A spring strut balances the weight of a prosthetic forearm through this small crankshaft, which swings about 93° as the elbow bends. The strut pushes with up to 480 N.

Measure along the shaft from the outer face of its first bearing, a 10 × 22 × 6 mm one. The second, 8 × 16 × 5 mm, starts at 16.8 mm. A toothed sector with a 10 mm bore sits between them, held by a 3 mm cross pin at 8.8 mm, which must come out for service. A 6 mm sensor magnet is bonded to the shaft's end at 21.3 mm.

On the other side the strut's eye, 6 mm wide, is centred at −13.4 mm. It rides on a shoulder screw, 6 mm with an M5 thread, at 11 mm radius. Seen from the magnet's end, that screw stands 138.7° counterclockwise from the sector's middle line, and the cross pin is square to that line. The crank swings in a pocket 32 mm across. Yearly number: 100.

The strut pushes outside both bearings, so the shaft bends: 480 N × 16.4 mm = 7.9 N m at the first bearing, about 83 MPa. At the cross hole 5 N m remains on a weaker section, some 110 MPa. The web bears the most: when the push lies along the arm, 480 N × 10.8 mm = 5.2 N m bends it beside the boss, where it is 12 mm wide and 3.2 mm thick, to about 250 MPa. Tempered 42CrMo4 yields at about 750 MPa in this size, so it has ample reserve, and it can be turned and then milled to an arm without later hardening.

The shaft steps from 10 to 8 mm for its two bearings, with a 12.6 mm collar against the first. The arm is a web 3.2 mm thick, with a 9 mm boss that reaches out to the strut's eye. A 6 mm counterbore, 3.5 mm deep, takes the shoulder of the crank screw, so the push doesn't rest on its thread.

The sector's pin slides by hand into a 3.02 mm hole. An M4 set screw, driven in along the shaft's axis, locks it, so nothing has to be pressed through the bearings and the sector comes off again.

The part in build123d (millimetres):

```python
"""Balance crank. z runs along the shaft toward the magnet, from 0 at the cross pin; the first bearing's outer face is at z = -8.8. x is the sector's middle line."""

import math
from build123d import *

CUT = Mode.SUBTRACT
Y = Vector(0, 1, 0)
Z = Vector(0, 0, 1)
PITCH = {2: 0.4, 2.5: 0.45, 3: 0.5, 4: 0.7, 5: 0.8, 6: 1}
PIN_FREE = 3.02
SECTOR_TEETH = 54
MESH_ANGLE = 200
WALL_Y1 = 12
CRANK_WALL_Y0 = -8.8
CRANK = 11
CRANK_ANGLE = 58
CRANK_SHAFT = 10
CRANK_TAIL = 8
CRANK_WEB_Y = -13
ANCHOR = (166, -22.2, -5)
EYE_W = 6


def polar(r, angle):
    return r * math.cos(math.radians(angle)), r * math.sin(math.radians(angle))


def broken(points):
    """The corners of an outline; a third number chamfers that corner."""
    out = []
    for before, p, after in zip([points[-1], *points], points, [*points[1:], points[0]]):
        for q in (before, after) if len(p) > 2 else (None,):
            share = p[2] / math.dist(p[:2], q[:2]) if q else 0
            out.append((p[0] + (q[0] - p[0]) * share, p[1] + (q[1] - p[1]) * share) if q else p)
    return out


def outline(points, mode=Mode.ADD):
    corners = broken(points)
    clockwise = sum(a[0] * b[1] - a[1] * b[0] for a, b in zip(corners, corners[1:] + corners[:1])) < 0
    Polygon(*(corners[::-1] if clockwise else corners), align=None, mode=mode)


def turned(points, mode=Mode.ADD):
    """Revolves an outline of (radius, z) about z."""
    with BuildSketch(Plane.XZ) as profile:
        outline(points)
    revolve(profile.sketch, Axis.Z, mode=mode)


def block(x0, x1, y0, y1, z0, z1, mode=Mode.ADD):
    with Locations(((x0 + x1) / 2, (y0 + y1) / 2, (z0 + z1) / 2)):
        Box(abs(x1 - x0), abs(y1 - y0), abs(z1 - z0), mode=mode)


def boss(at, along, d, length, mode=Mode.ADD):
    with Locations(Plane(at, z_dir=along)):
        Cylinder(d / 2, length, align=(Align.CENTER, Align.CENTER, Align.MIN), mode=mode)


def hole(at, along, d, depth):
    boss(at, along, d, depth, CUT)


def tapped(at, along, d, depth):
    """A blind thread, with its tap drill three pitches deeper."""
    hole(at, along, d, depth)
    hole(at, along, d - PITCH[d], depth + 3 * PITCH[d])


SECTOR_ANGLE = MESH_ANGLE - 180 / SECTOR_TEETH
CRANK_FACE_Y = CRANK_WALL_Y0 - 1
CRANK_BOSS_Y = ANCHOR[1] + EYE_W / 2 + 0.1
CRANK_PROFILE = [(0, CRANK_BOSS_Y), (CRANK + 5, CRANK_BOSS_Y), (CRANK + 5, CRANK_FACE_Y), (6.3, CRANK_FACE_Y), (6.3, CRANK_WALL_Y0), (CRANK_SHAFT / 2 - 0.015, CRANK_WALL_Y0), (CRANK_SHAFT / 2 - 0.015, WALL_Y1 - 4, 0.3),
                 (CRANK_TAIL / 2 - 0.015, WALL_Y1 - 4), (CRANK_TAIL / 2 - 0.015, 12.5, 0.4), (0, 12.5)]
CRANK_PIN_AT = polar(CRANK, SECTOR_ANGLE - CRANK_ANGLE)
CRANK_PIN_SEAT = CRANK_BOSS_Y + 3.5
SECTOR_SCREW_Y, SECTOR_SCREW_THREAD = -7, 6.6  # the sector's pin slides in by hand, and a set screw along the crank's axis locks it

turn, flank = SECTOR_ANGLE - CRANK_ANGLE, math.degrees(math.acos((7.5 - 4.5) / CRANK))
with BuildPart() as crank:
    turned(CRANK_PROFILE)
    block(-30, 30, -30, 30, CRANK_BOSS_Y, CRANK_FACE_Y, CUT)
    with BuildSketch(Plane.XY.offset(CRANK_WEB_Y)) as web:
        Circle(7.5)
        with Locations(CRANK_PIN_AT):
            Circle(4.5)
        outline([polar(7.5, turn + flank), polar(7.5, turn - flank), *[tuple(Vector(CRANK_PIN_AT) + polar(4.5, turn + a))[:2] for a in (-flank, flank)]])
    extrude(web.sketch, CRANK_FACE_Y - CRANK_WEB_Y)
    boss((*CRANK_PIN_AT, CRANK_WEB_Y), -Z, 9, CRANK_WEB_Y - CRANK_BOSS_Y)
    hole((*CRANK_PIN_AT, CRANK_PIN_SEAT), -Z, 6, 5)  # the pin's shoulder bears in this seat, not on its thread
    hole((*CRANK_PIN_AT, CRANK_BOSS_Y), Z, 5, 10)
    hole((0, -6, 0), Y, PIN_FREE, 12)
    hole(Z * CRANK_WEB_Y, Z, 4.5, SECTOR_SCREW_Y - CRANK_WEB_Y)
    tapped(Z * SECTOR_SCREW_Y, Z, 4, SECTOR_SCREW_THREAD)

result = crank.part
```
